Where a motor coil turns round the end of its iron tooth, something must carry the wire and hold its ends. The same piece serves both ends of twelve teeth, so 1,200,000 are needed a year. Datum: motor axis, x along the tooth, z=0 at the end of the iron, +z away from it, mm.
- Tooth 4.3 wide between x=13.9 and x=23.5; hole Ø1.5 in the iron at (25, 0).
- Insulating film, 0.25 thick, is stuck to both flanks of the tooth before this piece goes on, and stands 1.5 out of the iron. It keeps the wire off the tooth's sides and edges.
- Coil of 0.55 wire, building up 0.85 at x=14.3 and 3.45 at x=23.1.
- At one end of the motor, two pins Ø0.8 stand at (24.6, ±2.2) from z=2 to z=7.5; the wire's ends are wrapped round them.
- A ring-shaped circuit board rests at z=6.
- Stay outside Ø25.7 and inside Ø53; the next tooth is 30° round.
- 200 V, 130 °C, potted later.

This is a bobbin end, with a saddle between two walls. At over a million a year it is moulded, in glass-filled PBT that stays stiff under winding tension.

The saddle is 2 high, with 0.5 corners that bend the wire gently. The walls are 0.95 thick. The inner one is 6.4 wide and the outer one 11, which follows the coil's wedge shape and stays clear of the next tooth. Both are 6 high: the coil reaches 2 + 3.45 = 5.45, so the board rests on plastic and not on wire.

Behind the outer wall a block holds the pins in holes 2.4 deep, Ø0.85 to leave room for adhesive. From z=4.4 up, block and outer wall are notched 2.2 wide round each pin, because a pin with its wire wrapped on measures 1.9. The block's back keeps more than 0.3 from the Ø53 bore even at its corners.

A tapered peg, 2 long, drops into the iron's hole and places the piece. The saddle is 4.25 wide and goes between the films on the tooth's flanks, which keep it from turning about the peg. The peg doesn't grip: it is Ø1.44 at its root, 0.06 less than the hole. The winding machine must therefore clamp the piece against the iron until the first turns trap it.

The part in OpenSCAD (millimetres):

```openscad
// Tooth insulator. Carries the coil round one end of a tooth; its peg sits in the yoke.
// At the rear it holds two bonded terminal pins and bears the board.

$fn = 96;

DRAFT_PLASTIC = 1;
TOOTH_W = 4.3;
TIP_BACK = 13.9;
SLOT_FLOOR = 23.5;
PEG_HOLE = 1.5;
PEG_RADIUS = 25;
PEG_H = 2;
INSULATOR_FLOOR = 2;
INSULATOR_WALL = 0.95;
INSULATOR_H = 6;
INSULATOR_R = 0.5;
INNER_WALL_W = 6.4;
OUTER_WALL_W = 11;
TERMINAL_BLOCK = [2, 8.4];
TERMINAL_D = 0.8;
TERMINALS = [[24.6, -2.2], [24.6, 2.2]];
TERMINAL_FLOOR = 4.4;
TERMINAL_DEPTH = 2.4;
TERMINAL_NOTCH = 2.2;
BOND = 0.05;
eps = 0.01;

// Upright block with rounded corners, its sides drafted inwards from the base.
module drafted_block(size, r = 0.3) {
    inset = INSULATOR_H * tan(DRAFT_PLASTIC / 2);
    hull()
        for (x = [-1, 1], y = [-1, 1])
            translate([x * (size[0] / 2 - r), y * (size[1] / 2 - r), 0])
                cylinder(h = INSULATOR_H, r1 = r, r2 = r - inset);
}

module saddle_profile() {
    w = TOOTH_W - 0.05;
    hull() {
        translate([-w / 2, 0])
            square([w, INSULATOR_FLOOR - INSULATOR_R]);
        for (side = [-1, 1])
            translate([side * (w / 2 - INSULATOR_R), INSULATOR_FLOOR - INSULATOR_R])
                circle(INSULATOR_R);
    }
}

module insulator_body() {
    inner = TIP_BACK - 0.05 - INSULATOR_WALL / 2;
    outer = SLOT_FLOOR + 0.05 + INSULATOR_WALL / 2;

    translate([inner, 0, 0])
        rotate([90, 0, 90])
            linear_extrude(outer - inner)
                saddle_profile();

    translate([inner, 0, 0])
        drafted_block([INSULATOR_WALL, INNER_WALL_W]);
    translate([outer, 0, 0])
        drafted_block([INSULATOR_WALL, OUTER_WALL_W]);
    translate([outer + TERMINAL_BLOCK[0] / 2 - 0.2, 0, 0])
        drafted_block(TERMINAL_BLOCK);
}

// Notch above the terminal floor and the pin's hole below it.
module terminal_cut() {
    translate([-TERMINAL_BLOCK[0], -TERMINAL_NOTCH / 2, 0])
        cube([2 * TERMINAL_BLOCK[0], TERMINAL_NOTCH, INSULATOR_H]);
    translate([0, 0, -TERMINAL_DEPTH])
        cylinder(h = TERMINAL_DEPTH + eps, d = TERMINAL_D + BOND);
}

union() {
    difference() {
        insulator_body();
        for (p = TERMINALS)
            translate([p[0], p[1], TERMINAL_FLOOR])
                terminal_cut();
    }
    translate([PEG_RADIUS, 0, -PEG_H])
        cylinder(h = PEG_H, r1 = PEG_HOLE / 2 - 0.15, r2 = PEG_HOLE / 2 - 0.03);
}
```
